I need the front for the two upper drawers of a painted dresser, 2,000 a year. Datums: the corner post's inner face, and the top of the rail under the drawer.

The next drawer's front begins 750 mm from the post; the front below ends 11 mm under the datum. The rail above has its underside at 170 mm, and a moulding overhangs at 188 mm. The rails' faces lie 12 mm behind the post's face, with which this front should be flush. Between the two drawers stands an 18 mm upright, flush with the rails, which begins 739 mm from the post. Shut, it stops against the rails.

The pine drawer sides are 12 mm thick and 146 mm high, starting 2 mm up, with outer faces 25 and 724 mm from the post. The 6 mm bottom has its underside at 24.7 mm. Two bought knobs have M4 threads 15 mm deep.

Hands pull with up to 60 N at one knob; a child may hang 27 kg on the front. Humidity varies, and the style is traditional.

Because the sides are solid pine, the front is too, so both swell alike in height. It measures 743 × 192 × 18 mm, with 3 mm of gap at the post and moulding and 4 mm at its neighbours.

A rebate 6 mm deep behind the edges forms the lip that stops on the rails. It is 12 mm wide, but 18 mm at the top: the front overlaps the upper rail by 15 mm, so 12 mm would foul it.

The sides join in dovetail sockets 8 mm deep at 14 degrees, open below and closed above. A child's weight then presses the closed end onto the side and does not rest on glue alone. Ten millimetres of wood remain in front, less behind the bevel. A groove 5.5 mm deep takes the bottom.

The face has a bevel 13 mm wide and 4 mm deep, and a 1.5 mm step. Two 5 mm holes, 372 mm apart, take M4 × 30 screws, which give the knobs 12 mm of thread.

The model, in CadQuery:

```python
"""Top front, lying face up, with y upward in the dresser.

The origin is the middle of its back: 374.5 mm from the post's inner face and 89 mm over the top of the rail under the drawer.
"""

import math
import cadquery as cq

WIDTH = 1670
FIT = 0.2  # a housing is so much wider than its board; the cutter's offset is set to each batch of sheet
ROOM = 0.5  # and so much deeper
SIDES = (-1, 1)  # left and right
OVERHANG = 25
POST_W = 62
POST_X = WIDTH / 2 - OVERHANG - POST_W  # inner faces of the posts
SHORT_Z = 644
UPPER_Z = 840
RAIL_T = 18
PLY = 12
THIN_PLY = 6
HOUSED = 5
FRONT_T, GAP, POST_GAP = 18, 4, 3
LIP, LIP_TOP, LIP_DEEP = 12, 18, 6
BEVEL_W, BEVEL_H, STEP = 13, 4, 1.5
OVERLAP = (RAIL_T - GAP) / 2  # of a front on its rail
KNOB_PITCH, KNOB_HOLE = 372, 5  # clearance for an M4 knob screw
WIDE_W = POST_X - POST_GAP - GAP / 2
UPPER_H = UPPER_Z - SHORT_Z - GAP
BOX_H = 146
BOX_IN = 22  # from the end of a front to its side
BOX_UP = 2  # of a box over its rail
TAIL_L, TAIL_ANGLE = 8, 14  # sliding dovetail
TAIL_SEAT = 0.8  # the tail's corners seat so far into its socket's round end
SLIDE_H = 12.7
RUNNER_T = 12
BOTTOM_Z = SLIDE_H - BOX_UP + RUNNER_T


def lipped(w, h, left, top):
    """A front, face up, with its back on z = 0; left, top: the rebate's width on those edges."""
    bevel_z = FRONT_T - STEP - BEVEL_H
    face_w, face_h = w - 2 * BEVEL_W, h - 2 * BEVEL_W
    back = (
        cq.Workplane("XY")
        .center((left - LIP) / 2, (LIP - top) / 2)
        .rect(w - left - LIP, h - LIP - top)
        .extrude(LIP_DEEP)
    )
    edge = cq.Workplane("XY", origin=(0, 0, LIP_DEEP)).rect(w, h).extrude(bevel_z - LIP_DEEP)
    bevel = (
        cq.Workplane("XY", origin=(0, 0, bevel_z))
        .rect(w, h)
        .workplane(offset=BEVEL_H)
        .rect(face_w, face_h)
        .loft(ruled=True)
    )
    field = cq.Workplane("XY", origin=(0, 0, FRONT_T - STEP)).rect(face_w, face_h).extrude(STEP)
    return back.union(edge).union(bevel).union(field)


side_x = WIDE_W / 2 - BOX_IN - PLY / 2  # from a drawer's middle to the middle of its sides
foot = OVERLAP + BOX_UP - UPPER_H / 2  # lower edge of the box

# dovetail sockets, open below
sockets = (
    cq.Workplane("XY", origin=(0, 0, TAIL_L))
    .pushPoints([(s * side_x, foot) for s in SIDES])
    .slot2D(2 * (BOX_H - TAIL_SEAT) + PLY, PLY, 90)
    .extrude(-TAIL_L, taper=TAIL_ANGLE)
)

groove = (
    cq.Workplane("XY")
    .center(0, foot + BOTTOM_Z + THIN_PLY / 2)
    .slot2D(2 * side_x + THIN_PLY + FIT, THIN_PLY + FIT)
    .extrude(HOUSED + ROOM)
)

knob_holes = (
    cq.Workplane("XY")
    .pushPoints([(s * KNOB_PITCH / 2, 0) for s in SIDES])
    .circle(KNOB_HOLE / 2)
    .extrude(FRONT_T)
)

result = lipped(WIDE_W, UPPER_H, LIP, LIP_TOP).cut(sockets).cut(groove).cut(knob_holes)
```
